Please design the seal between a motor's rear bracket and its encoder cover. Water jets must stay out (IP65), and the joint gets to about 110 °C.

Both faces are flat and end up 0.8 mm apart, set by hard stops. The cover's outline is 76.8 mm square with hollowed corners, and its rim is mostly 2 mm wide. The encoder inside is 61.3 mm across.

Two sets of things stand through the joint, outside the sealed room. Measured from the shaft axis:

- four dowels, 5.2 mm across, at (34.5, 22.5) and its quarter turns;
- four screw heads, 7 mm across, at (23, 35) and its quarter turns.

The cover's rim passes inside them: its inner edge turns a corner at (30, 18) by each dowel, and its outer edge turns one at (18, 30.8) by each screw head.

Fitters will lay it on by hand, 50,000 times a year, and must not be able to get it wrong.

Two flat faces need only a flat seal, so this is cut from sheet with a steel-rule die. NBR would age quickly at 110 °C; HNBR stands it. At 1 mm thick, the sheet is squeezed by 20% in the 0.8 mm gap.

The bore is 66 mm, 2.3 mm clear of the encoder all round. The outside follows the cover's 76.8 mm width, and its corners are trimmed.

Dowels and screw heads lie at nearly mirrored places: (34.5, 22.5) against (35, 23) once the sheet is flipped. So I give all eight the same cut-out, with its inner corner at 31.3 and 19.3 mm and a 3 mm radius. That clears a dowel by 0.6 mm and a screw head by 0.2 mm. The rubber still covers the rim's full 2 mm beside a screw head, and 1.3 mm of the rim beside a dowel, where the seal is narrowest. The gasket then fits either way up and in any quarter turn. At least 4.9 mm of rubber remains between cut-outs and bore, so it doesn't tear in handling.

The model, in FreeCAD:

```python
"""Cover gasket."""

import math
import FreeCAD as App
import Part
from FreeCAD import Vector

GASKET_T = 1
GASKET_BORE = 66
GASKET_NOTCH, GASKET_TONGUE = (31.3, 19.3), 24.8  # eight like cut-outs, so that it seals either way up
COVER_SIDE = 38.4
NOTCH_R = 3


def turned(point, angle):
    c, s = math.cos(math.radians(angle)), math.sin(math.radians(angle))
    return (point[0] * c - point[1] * s, point[0] * s + point[1] * c)


def four_corners(corner):
    return [(*turned(point, 90 * k), *point[2:]) for k in range(4) for point in corner]


GASKET_CUT = [(COVER_SIDE, GASKET_NOTCH[1], 0.5), (*GASKET_NOTCH, NOTCH_R), (GASKET_NOTCH[0], GASKET_TONGUE, 1)]
GASKET_OUTLINE = four_corners([*GASKET_CUT, *[(y, x, r) for x, y, r in GASKET_CUT[::-1]]])


def figure(points):
    """A face through the points; the third number rounds that corner."""
    corners = [Vector(x, y, 0) for x, y, radius in points]
    arcs = []
    for i, corner in enumerate(corners):
        radius = points[i][2]
        before = (corners[i - 1] - corner).normalize()
        after = (corners[(i + 1) % len(corners)] - corner).normalize()
        inward = (before + after).normalize()
        half = before.getAngle(after) / 2
        setback = radius / math.tan(half)
        arcs.append((
            corner + before * setback,
            corner + inward * (radius / math.sin(half) - radius),
            corner + after * setback,
        ))
    edges = []
    for arc, following in zip(arcs, arcs[1:] + arcs[:1]):
        edges.append(Part.Arc(*arc).toShape())
        edges.append(Part.LineSegment(arc[2], following[0]).toShape())
    return Part.Face(Part.Wire(edges))


gasket = figure(GASKET_OUTLINE).extrude(Vector(0, 0, GASKET_T))
gasket = gasket.cut(Part.makeCylinder(GASKET_BORE / 2, GASKET_T))

result = gasket
Part.show(result)
```
